This piece is the front foot and the ballast of a small table lamp. It lies on the desk, and the lamp's single steel tube enters it from behind at mid-length.

- Tube: 10 mm outside, with a 1.2 mm chamfer on its end. Its axis climbs toward the front at 3.6° and is 12.5 mm above the desk at this piece's centre, and its end stops 4.5 mm beyond the vertical line through this piece's centre.
- A slotted spring pin, 3 mm × 20 mm, crosses the tube squarely where the tube's axis meets that line. It is driven up from the desk side and must not touch the desk.
- The tube may try to twist in its seat with 1 N m.
- Mass about 0.45 kg or more, with desk contact at least 115 mm wide and an overall width within 150 mm.
- Visible and wiped clean; 5,000 a year.

The tube's axis is 12.5 mm up, so a round bar of 25 mm puts it at the centre. Mild steel S235 at that diameter weighs 3.85 g per mm, and 130 mm gives 0.49 kg after drilling. Stock bar needs only facing, 0.8 mm chamfers and two holes, then white powder coat with both holes plugged, since the coat would fill most of the socket's play.

The socket is 10.2 mm across, leaving 0.1 mm all round for bonding compound. The tube's chamfer seats in the cone left by the drill, and 5.7 mm of steel remains beyond the drill's point.

Bond alone should not carry the twist. The pin does: 1 N m across a 10 mm tube is 100 N at each wall. Its hole is 21.5 mm deep, so the 20 mm pin can sit 0.5 mm below the surface, pass through both tube walls and end in solid bar. The hole stops 3.5 mm short of the top, which stays unbroken.

The model, in CadQuery:

```python
"""Crossbar.

The origin is on the bar's axis at mid-length, 12.5 mm above the desk. The tube enters from -X and the pin from -Z.
In the lamp the bar is turned 3.6 degrees about Y, so that X follows the tube's climb.
"""

from math import radians, tan
import cadquery as cq

BAR_D, BAR_L, BAR_EDGE = 25, 130, 0.8
TUBE_D, TUBE_EDGE = 10, 1.2
SOCKET_D, TUBE_IN = 10.2, 17  # the tube bottoms in the crossbar, bonded and pinned
PIN_D = 3
PIN_DEPTH = 21.5
POINT = tan(radians(31))  # slope of a 118 degree drill point, in which the tube's end seats
SOCKET_DEPTH = TUBE_IN - ((SOCKET_D - TUBE_D) / 2 + TUBE_EDGE) * POINT

bar = (
    cq.Workplane("XZ")
    .circle(BAR_D / 2)
    .extrude(BAR_L / 2, both=True)
    .faces("|Y")
    .edges()
    .chamfer(BAR_EDGE)
)

r, floor = SOCKET_D / 2, SOCKET_DEPTH - BAR_D / 2
socket = (
    cq.Workplane("XY")
    .polyline([(-BAR_D / 2, 0), (floor + r * POINT, 0), (floor, r), (-BAR_D / 2, r)])
    .close()
    .revolve(360, (0, 0, 0), (1, 0, 0))
)

pin = cq.Workplane("XY", origin=(0, 0, -BAR_D / 2)).circle(PIN_D / 2).extrude(PIN_DEPTH)

result = bar.cut(socket).cut(pin)
```
